- Seals a heat spreader against the outside of a camera pod's back wall on an outdoor mower that is hosed down (IPX5).
- Datum: the middle of the wall's opening, which is 20 wide × 19 high (mm). The wall's flat outside is 29.8 high, with the opening at mid-height.
- The spreader's plate is 70 × 32. A block of 17 × 16.5 on it passes through the opening.
- Two spacers, 7 in diameter, stand on the wall at x ±28 and hold the plate 1.0 off it. The clamping screws run through them from inside the pod.
- A cable grommet's rim begins at x −36.5.
- The joint is static, and warm from a 2 W chip.
- 40,000 a year.

Water must reach neither the opening nor the two screw holes, since both lead into the pod. One sheet therefore surrounds all three. It is closed-cell foam, cut on a steel-rule die, which suits a flat part with no fine detail.

The gap is fixed at 1.0 mm by the spacers. Foam 1.5 mm thick is squeezed by a third, enough to follow a moulded wall and a cast plate without bowing them.

The outline is 69 × 27 mm. Its end stops at x −34.5, 2 mm short of the grommet. The window is 22 × 20 mm, so the foam stays clear of the block. Holes of 7.2 mm drop over the spacers and locate the sheet. The narrowest land, between a spacer hole and the end, is 2.9 mm.

CAD program (CadQuery, mm):

```python
"""Spreader gasket."""

import cadquery as cq

FOAM = 1.5
VISION_SCREW_X = 28
SPACER_D = 7

result = (
    cq.Workplane("XY")
    .rect(69, 27)
    .extrude(FOAM)
    .edges("|Z")
    .fillet(4)
    .cut(cq.Workplane("XY").rect(22, 20).extrude(FOAM).edges("|Z").fillet(2))
    .cut(
        cq.Workplane("XY")
        .pushPoints([(VISION_SCREW_X, 0), (-VISION_SCREW_X, 0)])
        .circle((SPACER_D + 0.2) / 2)
        .extrude(FOAM)
    )
)
```
